This part joins a robot gripper's air cylinder to the rotary air union above it, and brings the union's two air lines out to hoses. Datum: the centre of the face toward the union.

- Union: spigot 31.45 mm across and 4 mm high; 6 mm dowel at (25, 0), which slides in the union and is pressed 6 mm into this part; air outlets of 4 mm at (±8, 21), sealed by the union's O-rings.
- Four M6 screws on a 50 mm circle at 45° pass through this part and the union into the robot. They go in before the cylinder, which lies flat over them.
- Cylinder: 75.5 mm square. Its four M6 screws come from the far end at (±28.25, ±28.25) and reach 11 mm into this part.
- Two G1/8 hose ports, side by side, facing +y. Air at 6 bar.
- Tilting load at the union: 140 N m.
- 200 a year.

The part is an adapter and an air manifold in one, so I mill it from 6061-T6 plate. It keeps the cylinder's 75.5 mm square outline.

The ports set the thickness. A G1/8 thread is 9.73 mm across, and in 16 mm it keeps 3.1 mm of metal on each side. The ports lie 16 mm apart, in line with the air outlets. A 3.5 mm hole runs in from each port and meets a 4 mm hole drilled up from the union's face, so there are no cross drillings to plug.

The robot's screws sit in counterbores 7 mm deep, which puts their heads below the cylinder's face and leaves 9 mm under them. At 140 N m each carries about 140 / (2 × 0.0354) = 2.0 kN.

The cylinder's screws get M6 threads right through. A 31.5 mm recess, 5 mm deep, centres the plate on the spigot, and the dowel hole clocks it.

CAD program (CadQuery, mm):

```python
"""Cylinder plate, drawn upside down: z = 0 is the face toward the union, and z runs toward the cylinder."""

import cadquery as cq

LEAD = 0.6  # lead-in chamfer of pilots and seats
PRESS = 0.02  # interference of dowels and bushes
PORT_D, PORT_L = 9.73, 6  # G1/8
PORT_PITCH = 0.907

DOWEL_D = 6
ISO_PCD = 50
ISO_PILOT = 31.5
CYLINDER_PLATE_T = 16
CYLINDER_W = 75.5
CYLINDER_BOLTS = 56.5  # ISO 21287
AIR_WAYS, AIR_WAY_D = [(-8, 21), (8, 21)], 4

top = cq.Workplane("XY", origin=(0, 0, CYLINDER_PLATE_T))
ports = cq.Workplane("XZ", origin=(0, CYLINDER_W / 2, CYLINDER_PLATE_T / 2))
port_places = [(x, 0) for x, _ in AIR_WAYS]

# plate with the pilot bore
plate = (
    cq.Workplane("XY")
    .rect(CYLINDER_W, CYLINDER_W)
    .extrude(CYLINDER_PLATE_T)
    .edges("|Z")
    .fillet(8)
    .moveTo(0, 0)
    .circle(ISO_PILOT / 2)
    .cutBlind(5)
    .faces("<Z")
    .edges(cq.selectors.RadiusNthSelector(-1))
    .chamfer(LEAD)
)

# cylinder bolts, air ways and dowel, from the face toward the union
plate = (
    plate.rarray(CYLINDER_BOLTS, CYLINDER_BOLTS, 2, 2)
    .circle(6 / 2)
    .cutBlind(CYLINDER_PLATE_T)
    .pushPoints(AIR_WAYS)
    .circle(AIR_WAY_D / 2)
    .cutBlind(11)
    .moveTo(ISO_PCD / 2, 0)
    .circle((DOWEL_D - PRESS) / 2)
    .cutBlind(7)
    .moveTo(ISO_PCD / 2, 0)
    .circle(5.8 / 2)
    .cutBlind(8)
)

# tool bolts, sunk into the face toward the cylinder
plate = plate.copyWorkplane(top).polarArray(ISO_PCD / 2, 45, 360, 4).cboreHole(6.6, 11, 7)

# release and grip
plate = (
    plate.copyWorkplane(ports)
    .pushPoints(port_places)
    .circle(PORT_D / 2)
    .cutBlind(PORT_L + 2)
    .pushPoints(port_places)
    .circle((PORT_D - PORT_PITCH) / 2)
    .cutBlind(PORT_L + 2 + 3 * PORT_PITCH)
    .pushPoints(port_places)
    .circle(3.5 / 2)
    .cutBlind(CYLINDER_W / 2 - AIR_WAYS[0][1])
)

result = plate
```
